- Closes the back of a bottle-top dispenser's housing, for good. The user's fingers hold it at both sides.
- Heights count from the bottle's rim, distances from the pump's axis.
- Front half: same outline, 53 mm round at the foot and 51 mm at the top, from 5.5 to 50 mm high, waisted to 23.5 mm from the axis at the sides. Its catches are 2.4 mm wide, with their edge 7 mm past the seam: in the floor 20 mm to each side, in the ceiling 15.3 mm. Each side wall has two rebates on its inside, 1 mm in from the outline and reaching 1.6 mm past the seam, from 10.4 to 25.4 mm and from 29.2 to 44.2 mm high.
- Valve block: 34 mm round at the floor, with a 2 mm plate, 31.2 mm wide, 8.6 mm behind the axis.
- A 27 mm nut fills the neck at the top.
- Vent cap: level, at 30 mm height; 11 mm stem, 20 mm head whose underside is 26.7 mm out.
- The spout's load parts the halves at the ceiling with 10 × 119.5 / 42 = 28 N.
- Steam at 121 °C; 20,000 a year.

Since the housing is never opened again, four snap fingers replace screws. Their barbs are 0.6 mm deep with square backs, which don't slide out again. Each finger is about 1.3 mm thick at its root and 7 mm long to the barb. Snapping in strains it by under 3%, which PP takes once without harm.

The two ceiling fingers share the 28 N. That is 14 N on about 2 mm², or 7 MPa of plain tension. The barb's offset adds bending, so this joint needs a pull test.

Thin tongues along the side seams enter the front half and keep the walls in line.

The back is round, but the vent cap's head is flat. A 21 mm pad gives it a flat face 26.5 mm out, 0.2 mm short of the head, with an 11.4 mm hole for the stem.

The shell is moulded in PP with 2 mm walls; slides under the floor and over the ceiling form the barbs.

CAD program (FreeCAD, mm):

```python
"""Housing rear."""

from math import radians, sin, tan

import FreeCAD as App
import Part
from FreeCAD import Vector

WALL = 2
LIP = 1.4
PLAY = 0.2
DECK = 5.5
VENT_H = 30
VENT_PAD = 26.5
VENT_STEM = 11
KEYWAY = (33.6, 19.4)
HOUSING_D, HOUSING_TOP_D, HOUSING_TOP, NECK_D, FLOOR_HOLE = 53, 51, 50, 27.1, 34
CEILING = HOUSING_TOP - WALL - 0.8
HOLLOW_H, HOLLOW_AT, HOLLOW_R = 28.5, 23.5, 23
HOUSING_HOOK = 20
CEILING_HOOK = 15.3
HOOK_REACH = 7
BARB = 0.6


def sketch(*corners):
    """A face through corners (x, y, z), or (x, y, z, radius) where they are rounded; the first is sharp."""
    points = [Vector(*c[:3]) for c in corners]
    edges = []
    here = points[0]
    for i in range(1, len(corners)):
        corner = start = end = points[i]
        if len(corners[i]) == 4:
            radius = corners[i][3]
            back = (points[i - 1] - corner).normalize()
            ahead = (points[(i + 1) % len(points)] - corner).normalize()
            half = back.getAngle(ahead) / 2
            start = corner + back * (radius / tan(half))
            end = corner + ahead * (radius / tan(half))
            middle = corner + (back + ahead).normalize() * (radius / sin(half) - radius)
        edges.append(Part.LineSegment(here, start).toShape())
        if len(corners[i]) == 4:
            edges.append(Part.Arc(start, middle, end).toShape())
        here = end
    edges.append(Part.LineSegment(here, points[0]).toShape())
    return Part.Face(Part.Wire(edges))


def drafted(low, top):
    """The room between a floor and a ceiling that close in away from the seam."""
    rise = 30 * tan(radians(0.7))
    corners = [(-30, low + rise), (0, low), (30, low + rise), (30, top - rise), (0, top), (-30, top - rise)]
    return sketch(*[(-30, y, z) for y, z in corners]).extrude(Vector(60, 0, 0))


def shell(outer, lip, room, low, top, tongues):
    """The rear half of a hollow body; between two heights it has tongues, from the room out to the lip."""
    pitch = (top - low) / tongues
    middles = [low + (k + 0.5) * pitch for k in range(tongues)]
    half = outer.common(Part.makeBox(60, 30, 60, Vector(-30, 0, 0))).cut(room)
    rims = []
    for h in middles:
        z1, z2 = h - (pitch - 4) / 2, h + (pitch - 4) / 2
        band = sketch((-30, 0, z1), (30, 0, z1), (30, 0, z2), (-30, 0, z2))
        rims += band.common(lip).cut(room).Faces
    return half.multiFuse([rim.extrude(Vector(0, -LIP, 0)) for rim in rims]).removeSplitter()


def hooks(body, x, face, up=1):
    """Two snap fingers on a rear shell's floor, or under its ceiling."""
    low, tip = 0.15, HOOK_REACH + 2.5
    corners = [(-20, -0.5), (0, -0.5), (0, low), (HOOK_REACH, low), (HOOK_REACH, -BARB), (HOOK_REACH + 0.6, -BARB), (tip, low + 0.3), (tip, low + 1), (-20, low + 2)]
    profile = sketch(*[(-30, -reach, face + up * h) for reach, h in corners]).extrude(Vector(60, 0, 0))
    fingers = []
    for at in (-x, x):
        z = face - 4
        plan = sketch((at - 0.9, -tip, z), (at - 1.3, 20, z), (at + 1.3, 20, z), (at + 0.9, -tip, z))
        fingers.append(plan.extrude(Vector(0, 0, 8)).common(profile).common(body))
    return fingers


def housing_body(inset):
    """The housing's outer form, or the room at an inset from it."""
    top, hollow = HOUSING_TOP - inset, HOLLOW_R + inset
    finger = sketch((0, -18, 0), (hollow + 0.5, -18, 0), (hollow - 0.1, 0, 0, 200), (hollow + 0.5, 18, 0), (0, 18, 0))
    finger = finger.revolve(Vector(0, 0, 0), Vector(0, 1, 0), 360)
    finger = finger.translated(Vector(HOLLOW_AT + HOLLOW_R, 0, HOLLOW_H))
    opposite = finger.rotated(Vector(0, 0, 0), Vector(0, 0, 1), 180)

    body = sketch((0, 0, DECK), (0, inset - HOUSING_D / 2, DECK), (0, inset - HOUSING_TOP_D / 2, top - 0.7, 2.8 - inset), (0, 0, top + 0.7))
    body = body.revolve(Vector(0, 0, 0), Vector(0, 0, 1), 360)
    body = body.cut(finger).cut(opposite).removeSplitter()
    # the rims of the two hollows
    body = body.makeFillet(6, [e for e in body.Edges if isinstance(e.Curve, Part.BSplineCurve)])
    if inset:
        body = body.common(drafted(DECK + inset, CEILING + WALL - inset)).removeSplitter()
    return body


def housing_shell(outer, lip, room):
    """Its neck closes on the cylinder nut, and its floor is keyed to the block."""
    length, width = KEYWAY
    low, height = DECK - WALL - 1, 2 * (WALL + 1)
    p = shell(outer, lip, room, DECK + 3, CEILING - 1, 2)
    p = p.cut(Part.makeCylinder(NECK_D / 2, 5, Vector(0, 0, HOUSING_TOP - 4)))
    p = p.cut(Part.makeCylinder(FLOOR_HOLE / 2, height, Vector(0, 0, low)))
    p = p.cut(Part.makeBox(length, width, height, Vector(-length / 2, -width / 2, low)))
    return p.removeSplitter()


middle = housing_body(WALL / 2)
p = housing_shell(housing_body(0), housing_body(WALL / 2 + 0.1), housing_body(WALL))

# pad of the vent cap
vent, back = Vector(0, 20, VENT_H), Vector(0, 1, 0)
pad = Part.makeCone(21.4 / 2, 21 / 2, VENT_PAD - 20, vent, back).cut(middle)
p = p.fuse(pad).removeSplitter()
p = p.cut(Part.makeCylinder(VENT_STEM / 2 + PLAY, VENT_PAD - 20, vent, back))

p = p.multiFuse(hooks(middle, HOUSING_HOOK, DECK + WALL) + hooks(middle, CEILING_HOOK, CEILING, -1))

result = p.removeSplitter()
Part.show(result)
```
